- Stands between a rod end's ball and the face that it is bolted to, so that the rod end can tilt. Some joints have a second one under the screw's head.
- Ball: 11.1 mm sphere, 8 mm wide across its flats, 5 mm bore.
- Rod end's housing: 16 mm across and 6 mm thick, centred on the ball.
- The ball's centre must lie 7 mm from the bolted face, which is often aluminium.
- Tilt needed: 16 degrees to every side, without contact.
- An M5 screw clamps the stack with about 7 kN. The rod end's pull across the screw reaches 490 N on the controls and 1.0 kN on the tail stays.
- Used outdoors on a helicopter's controls and tail stays; 115 a year.

The ball takes up 4 of the 7 mm, so the spacer is 3 mm long. Its shape decides the tilt. A plain collar of 10 mm would meet the housing at about 11 degrees. So the half next to the ball is necked to 7.2 mm, and the housing's edge swings past it at 16 degrees. The other half stays 10 mm wide to spread the load on the bolted face, which is often aluminium.

The neck leaves a thin ring: after its small chamfers, about 16 mm² meets the ball. 7 kN on that is some 430 MPa, too much for common aluminium and too close for the strong grades. Hence 42CrMo4, from quenched and tempered bar, which yields at about 900 MPa (annealed bar at only some 420), and nickel-plated against rain.

It is a small round part, turned from bar and faced on both sides, with a 5.1 mm bore for the screw.

The part in OpenSCAD (millimetres):

```openscad
// Ball spacer.

$fn = 96;

BALL_SPACER = 3;
BALL_NECK = 7.2;

BALL_SPACER_PROFILE = [
    [5.1, 0, 0.1],
    [10, 0, 0.2],
    [10, 1.5, 0.2],
    [BALL_NECK, 1.5],
    [BALL_NECK, BALL_SPACER, 0.1],
    [5.1, BALL_SPACER, 0.1]
];

function unit(v) = v / norm(v);

// Corners [diameter, z] or [diameter, z, chamfer] of a turned section as points [radius, z].
function chamfered(profile) =
    let (n = len(profile), corners = [for (p = profile) [p[0] / 2, p[1]]])
    [
        for (k = [0 : n - 1])
            let (corner = corners[k])
            each len(profile[k]) > 2
                ? [for (other = [corners[(k + n - 1) % n], corners[(k + 1) % n]])
                    corner + unit(other - corner) * profile[k][2]]
                : [corner]
    ];

module turned(profile) {
    rotate_extrude()
        polygon(chamfered(profile));
}

module ball_spacer() {
    turned(BALL_SPACER_PROFILE);
}

ball_spacer();
```
